The wire crank of a small walking robot has to be kept from sliding endways between its two side rails.

Measured along the crank from the robot's middle, on either side:
- the crank's last bend ends at 23.6 mm, and straight wire of 1.1 mm diameter follows;
- the rail's inner face is at 26 mm, with a 1.2 mm hole in which the wire turns at 60 rpm.

What is needed is a stop on the wire between bend and rail. It turns with the crank and must not rub on the rail all the time, although bends and cuts scatter by a few tenths of a millimetre. The push is at most 0.5 N, with the robot lying on its side. It goes on by hand over the wire's end, without tools. Two per robot, 200 a year.

The space is only 2.4 mm long and the push is small, so a slice of soft tube is enough. TPU tube with a 1 mm bore stretches over the 1.1 mm wire and grips it, with no screw or glue.

Its outside diameter of 3 mm is well over the rail's 1.2 mm hole, which leaves a ring 0.9 mm wide to bear on the rail.

The length is 1.9 mm. With one end against the bend, the other stops 0.5 mm short of the rail, which takes up the scatter of bends and cuts. The bend backs the sleeve up, so a push from the rail doesn't rely on grip alone.

The tube is cut square against a stop, so the only size to hold is the length.

CAD program (CadQuery, mm):

```python
"""Crank sleeve."""

import cadquery as cq

SHEET = 1  # white rigid PVC
WIRE = 1.1  # the gauge of a paper clip, in spring temper: soft wire would take a set when the motor stalls
TUBE_D, TUBE_BORE = 3, 1  # clear tube, which grips the wire
PLAY = 0.1  # between strips that turn on each other
LAYER = SHEET + PLAY
PAIR_PITCH = 17
CRANK_R = 2 * WIRE  # centre line of the bends
WEB_Y = 2 * LAYER + CRANK_R  # from the middle of a crankpin to its webs
RETAINER_L = 5
END_PLAY = 0.5  # between a sleeve and its rail, for the scatter of cuts and folds
RAIL_Y = 26  # inner faces
SHORT_SLEEVE = RAIL_Y - END_PLAY - PAIR_PITCH - 3 * LAYER - PLAY / 2
SLEEVES = {
    "Outer sleeve short": SHORT_SLEEVE,
    "Outer sleeve long": SHORT_SLEEVE + LAYER,
    "Inner sleeve short": PAIR_PITCH - 3 * LAYER - PLAY,
    "Inner sleeve long": PAIR_PITCH - LAYER - PLAY,
    "Crank sleeve": RAIL_Y - END_PLAY - PAIR_PITCH - WEB_Y - CRANK_R,
    "Retainer": RETAINER_L,
}
name = "Crank sleeve"

piece = (
    cq.Workplane("XY")
    .circle(TUBE_D / 2)
    .circle(TUBE_BORE / 2)
    .extrude(SLEEVES[name])
)

result = piece
```
